- A cross pin in the U-shaped yoke that carries a circuit breaker's handle. The same pin serves in two places.
- Yoke: two legs 2.5 mm thick, 58 mm apart inside. The left leg has a 6 mm hole, the right one an 8 mm hole; the pin goes in from the right and must stay in for life.
- First place: two tension springs hook round it, 15.9 mm to each side of the middle, with up to 500 N each.
- Second place: it presses a hardened cam at the middle with up to 400 N and slides on it.
- In both places it also strikes the edges of steel frame plates, 26 to 28.5 mm from the middle, as the handle's end stop.
- Greased; 8,000 cycles.
- Yearly need: 12,000.

The sliding cam and the end stops ask for a hard surface, and permanent fixing asks for a soft end. So the pin is cold-headed from case-hardening steel and hardened everywhere but at the end that is riveted.

The body is 8 mm in diameter. The legs support it over a 60.5 mm span, so each spring pulls 14.35 mm inside its support: 500 N gives 7.2 N·m, or 143 MPa. The cam's 400 N at the middle gives less, 120 MPa.

From the right, a head 10.5 mm across and 1.4 mm thick stops against the outside of the leg. At the left the body ends in a shoulder on the leg's inner face, and a 6 mm neck passes through and is riveted over. Shoulder and head fix the legs' distance, so riveting cannot squeeze the yoke together.

CAD program (OpenSCAD, mm):

```openscad
// Yoke pin, drawn with its left end already riveted over.
// It goes in with a plain neck, 6 mm across and 4.3 mm long: 2.5 for the leg and 1.8 to form the head.
// z = 0 is the outer face of the yoke's left leg, and z runs to the right.

$fn = 96;

SHEET = 2.5;
PIN = 8;
PIN_END = 6;
PIN_HEAD = 1;
RIVET_SPREAD = 2;
YOKE_X = 29;
YOKE_PIN = [[PIN_END, SHEET], [PIN, 2 * YOKE_X + SHEET], [10.5, 1.4]];

// Stacks cylinders, given as [diameter, length], upwards from z = 0.
module stud(lengths, i = 0) {
    if (i < len(lengths)) {
        cylinder(d = lengths[i][0], h = lengths[i][1]);
        translate([0, 0, lengths[i][1]])
            stud(lengths, i + 1);
    }
}

union() {
    translate([0, 0, -PIN_HEAD])
        cylinder(d = PIN_END + RIVET_SPREAD, h = PIN_HEAD);
    stud(YOKE_PIN);
}
```
